Two free hinges let an exhibition figure's tail flex sideways. Each needs a fork on the end of the tail tube ahead of it: 80 forks a year, outdoors under a skin.

Measure from the hinge pin, which is vertical and 16 mm in diameter. The rear link ends in a steel boss, 38.1 mm square and 43.2 mm tall. A bush flange 3 mm thick and 28 mm across sits on each end of it. The boss swings 10° each way, and a separate stop block, 12.7 mm thick, has to stand between it and your fork. The tube ahead is 38.1 mm tall, and its square end is welded to the middle of your front face.

Pulling the tail's tip down bends the hinge with 200 N m, of which 20 are the tail's own weight; pulling it sideways drives pin and stop block apart with 9 kN. Allow 141 MPa. The pin must turn freely once everything is welded and painted.

The boss with its flanges is 49.2 mm tall, so I open the fork to 50 mm and leave 0.8 mm of play. One strip of 7.94 mm mild steel, 44 mm wide, is laser-cut and bent to a U. That puts no weld between arms and back. The two 16 mm eyes are reamed in line after bending and after the tube and the stop block are welded on, since neither bend nor weld would leave them aligned, and they are masked from the paint.

The inside of the back stands 32 mm from the pin. At 10° the boss reaches 22 mm, so the stop block has its room.

The 200 N m pulls one arm and pushes the other, 57.9 mm apart, with 3.45 kN. The sideways pull is worse, with 4.5 kN in each arm and 0.35 kN more in the upper one from the tail's weight. It acts 9.9 mm outside the tube's edge, so 4.85 kN bends the back with 48 N m. The 44 x 7.94 mm section has a modulus of 462 mm³ and takes about 104 MPa. A 6.35 mm strip would take about 150 MPa, 6 % over the limit. The added thickness lies on the outside, so I ask the tube's designer to cut the tube ahead 1.6 mm shorter, and the pin's designer to make the pin 3.2 mm longer between its head and its clip. A pull test must still prove the fork. The inside bend radius is 9 mm. The arms end round, 22 mm behind the pin.

CAD program (CadQuery, mm):

```python
"""Tail clevis."""

import cadquery as cq

THICK = 7.94  # of the strip; 6.35 would overload the back
SKULL_Y = 25  # half the fork's opening
BIG_BUSH = (16, 22, 16, 28)
CLEVIS_BACK, CLEVIS_GAP, CLEVIS_WIDTH, CLEVIS_BEND_R = 32, 2 * SKULL_Y, 44, 9


def bar(length, width):
    """The outline of a round-ended bar that ends at the origin, with the bush's hole there."""
    return (
        cq.Workplane("XY")
        .center(-length / 2, 0)
        .slot2D(length + width, width)
        .moveTo(length / 2, 0)
        .circle(BIG_BUSH[0] / 2)
    )


opening = (
    cq.Workplane("XY", origin=(-CLEVIS_BACK, 0, 0))
    .box(100, 2 * CLEVIS_WIDTH, CLEVIS_GAP, centered=(False, True, True))
    .edges("|Y and <X")
    .fillet(CLEVIS_BEND_R)
)

fork = (
    cq.Workplane("XY", origin=(-CLEVIS_BACK - THICK, 0, 0))
    .box(90, 2 * CLEVIS_WIDTH, CLEVIS_GAP + 2 * THICK, centered=(False, True, True))
    .edges("|Y and <X")
    .fillet(CLEVIS_BEND_R + THICK)
    .cut(opening)
    .intersect(bar(2 * CLEVIS_BACK, CLEVIS_WIDTH).extrude(CLEVIS_GAP, both=True))
)

result = fork
```
